Compliance marks for an effects pedal go on the painted steel end of its case, and this label carries them in a printed area of 35 x 15 mm. The end wall is flat and lies 1.5 mm inside the cover's edge. Measured up from the wall's lower edge, another label reaches 22.5 mm and the wall stops at 45 mm, so the label has to fit between. It must stay on and stay legible through years of gig bags and wiping. We use 4,000 a year.

Polyester film suits this: it resists wiping and tearing better than paper, and it comes with adhesive on it. The label is die cut from 0.1 mm film, so it lies far below the 1.5 mm recess and nothing sliding past the case catches it.

At 38.5 x 18.5 mm it leaves a 1.75 mm border round the print, which covers errors of print against cut. It takes 18.5 of the 22.5 mm height available, so it can be placed by hand without touching the other label or the wall's edge. The corners are rounded to 0.5 mm, since sharp ones lift first.

The model, in FreeCAD:

```python
"""Upper label."""

import FreeCAD as App
import Part
from FreeCAD import Vector

LABEL_T = 0.1
LABEL_R = 0.5
UPPER_LABEL = (38.5, 18.5)

length, width = UPPER_LABEL
label = Part.makeBox(length, width, LABEL_T, Vector(-length / 2, -width / 2, 0))
vertical = [
    e for e in label.Edges
    if abs(e.Vertexes[0].Z - e.Vertexes[-1].Z) > LABEL_T / 2
]
result = label.makeFillet(LABEL_R, vertical)

Part.show(result)
```
